A stepper motor with a lead screw for a shaft bolts to its machine by this part, which passes 260 N along the screw, either way, and 0.45 N m into the frame. The machine offers a 22 mm locating hole and four M3 screws on a 31 mm square that enter 4 mm; from the other side, four M3 tie screws on the same square reach 3.5 mm beyond the stator's front end face. From that face outwards, a 22 mm bearing ends at 5.5 mm and must slide under a wave washer that fills the next 1.4 mm, a 9.3 mm shaft nose runs on to 10.5 mm, and an eight-sided winding frame, 37.7 mm across flats, stands 4 mm high; the bearing must be true to the stator's 25 mm bore. Yearly need: 100,000, for a 43 mm wide bay.

Tie screws and mounting screws meet in the same four corners, so each corner is one M3 thread right through the cap. At 8.5 mm thick, 3.5 mm serves the tie screw and 5 mm is left for the machine's screw, which needs 4.

The same thickness suits the bearing: the seat's floor lies 6.9 mm from the stator, where the washer ends, and leaves 1.6 mm of metal to the mounting face.

The cap is die-cast in aluminium A380, because the eight-sided winding room, 38.8 mm across flats, then costs no cutting. It has 3 degrees of draft and a 1.6 mm floor. The casting carries 0.3 mm of stock where it is turned.

Rim, 24.98 mm spigot and 22.01 mm seat are cut in one holding, which keeps the bearing true to the stator. The pilot is turned to 21.98 mm and stands 2 mm high. Its 10 mm hole clears the shaft's nose by nearly 0.4 mm a side.

The part in FreeCAD (millimetres):

```python
"""Front cap. z = 0 is the mounting face."""

import FreeCAD as App
import Part
from FreeCAD import Vector
from math import cos, radians, sin, tan

SIDE = 42
REAR_H, STACK_H, FRONT_H = 9.5, 30, 8.5
HOLE_PITCH = 31
TAP_D = 3
SINK_D = 3.5
PILOT_D, PILOT_H, PILOT_PLAY = 22, 2, 0.02
BREAK = 0.3  # chamfer on turned edges
BORE_D = 25
POLES = 8
CORE_H = 12
MAGNET_H = 2
SPACER_H = 1.5
BEARING_D = 22
BEARING_H = 6
WASHER_H = 1.4
CORNER, CORNER_R, EDGE_R = 4, 1, 0.6
DRAFT_OUT = 1.5
DRAFT_IN, CAST_R, STOCK = 3, 0.8, 0.3
FLOOR, RECESS, RECESS_R = 1.6, 19.4, 1.5  # octagonal room for the coil ends
SPIGOT_H, SPIGOT_PLAY, UNDERCUT = 1.3, 0.02, 0.2  # centres the cap in the stator
SEAT_D = BEARING_D + 0.01  # H7
FRONT_HOLE_D = 10
POLE_ANGLE = 360 / POLES
FRONT_Z = REAR_H + STACK_H
FACE_Z = FRONT_Z + FRONT_H
MIDDLE_Z = REAR_H + STACK_H / 2
ROTOR_H = 2 * CORE_H + MAGNET_H
ROTOR_Z = MIDDLE_Z - ROTOR_H / 2
BEARING_Z = ROTOR_Z + ROTOR_H + SPACER_H
WASHER_Z = BEARING_Z + BEARING_H
FRONT_SEAT = FACE_Z - WASHER_Z - WASHER_H  # the seat's floor, from the mounting face
SPIGOT_D = BORE_D - SPIGOT_PLAY
TIES = [(x * HOLE_PITCH / 2, y * HOLE_PITCH / 2) for x in (-1, 1) for y in (-1, 1)]


def slope(height, angle):
    return height * tan(radians(angle))


def turned(*points):
    """A solid of revolution about z, from (radius, z) corners."""
    corners = [Vector(r, 0, z) for r, z in points]
    face = Part.Face(Part.makePolygon(corners + corners[:1]))
    return face.revolve(Vector(0, 0, 0), Vector(0, 0, 1), 360)


def edges_at(shape, z):
    """The edges that lie at height z."""
    return [e for e in shape.Edges if all(abs(v.Z - z) < 1e-5 for v in e.Vertexes)]


def octagon(corners, radius, inset, z):
    """A wire with rounded corners and sides every 45 degrees, drawn in by inset."""
    back = radius / cos(radians(22.5))
    arcs = []
    for i, (x, y) in enumerate(corners):
        middle = radians(45 * i + 22.5)
        centre = Vector(x - back * cos(middle), y - back * sin(middle), z)
        arcs.append(Part.makeCircle(radius - inset, centre, Vector(0, 0, 1), 45 * i, 45 * (i + 1)))
    edges = []
    for arc, following in zip(arcs, arcs[1:] + arcs[:1]):
        start = arc.valueAt(arc.LastParameter)
        end = following.valueAt(following.FirstParameter)
        edges += [arc, Part.makeLine(start, end)]
    return Part.Wire(edges)


def drafted(corners, radius, high, low, angle, edge_r):
    """An octagonal block that narrows from high to low, with its lower edges rounded."""
    wires = [
        octagon(corners, radius, 0, high),
        octagon(corners, radius, slope(high - low, angle), low),
    ]
    block = Part.makeLoft(wires, True, True)
    return block.makeFillet(edge_r, edges_at(block, low))


def cap_plan():
    a, b = SIDE / 2, SIDE / 2 - CORNER
    return [(a, b), (b, a), (-b, a), (-a, b), (-a, -b), (-b, -a), (b, -a), (a, -b)]


def front_recess():
    """A pocket as the die forms it: drafted, with a rounded floor."""
    rim = FRONT_H + STOCK
    radius = RECESS / cos(radians(POLE_ANGLE / 2))
    angles = [radians(POLE_ANGLE * (i + 0.5)) for i in range(POLES)]
    corners = [(radius * cos(a), radius * sin(a)) for a in angles]
    return drafted(corners, RECESS_R, rim, FLOOR, DRAFT_IN, CAST_R)


rim, top = FRONT_H + STOCK, FRONT_H + SPIGOT_H

# drafted outside, faced at the mounting face and the rim
cap = drafted(cap_plan(), CORNER_R, rim, -STOCK, DRAFT_OUT, EDGE_R)
cap = cap.common(Part.makeBox(2 * SIDE, 2 * SIDE, FRONT_H, Vector(-SIDE, -SIDE, 0)))
cap = cap.cut(front_recess())

# boss with the turned spigot
boss, spigot, shoulder = SPIGOT_D / 2 + STOCK, SPIGOT_D / 2, FRONT_H - UNDERCUT
cap = cap.fuse(
    turned(
        (0, FLOOR),
        (boss + slope(top - FLOOR, DRAFT_IN), FLOOR),
        (boss + slope(top - shoulder, DRAFT_IN), shoulder),
        (spigot, shoulder),
        (spigot, top - BREAK),
        (spigot - BREAK, top),
        (0, top),
    )
).removeSplitter()
foot = [e for e in edges_at(cap, FLOOR) if isinstance(e.Curve, Part.Circle) and e.Curve.Radius > spigot]
cap = cap.makeFillet(CAST_R, foot)

# pilot
pilot = Part.makeCylinder((PILOT_D - PILOT_PLAY) / 2, PILOT_H, Vector(0, 0, -PILOT_H))
pilot = pilot.makeChamfer(BREAK, edges_at(pilot, -PILOT_H))
cap = cap.fuse(pilot).removeSplitter()

# drafted hole through the middle
end, floor = -PILOT_H - STOCK, FRONT_SEAT + STOCK
hole = FRONT_HOLE_D / 2
cap = cap.cut(turned((0, end), (hole, end), (hole + slope(floor - end, DRAFT_IN), floor), (0, floor)))

# bearing seat
bore = SEAT_D / 2
cap = cap.cut(turned((0, FRONT_SEAT), (bore, FRONT_SEAT), (bore, top - BREAK), (bore + BREAK, top), (0, top)))

# tie holes, sunk from the mounting face
for x, y in TIES:
    cap = cap.cut(Part.makeCylinder(TAP_D / 2, top, Vector(x, y, 0)))
    cap = cap.cut(Part.makeCone(SINK_D / 2, 0, SINK_D / 2, Vector(x, y, 0)))

result = cap.removeSplitter()
Part.show(result)
```
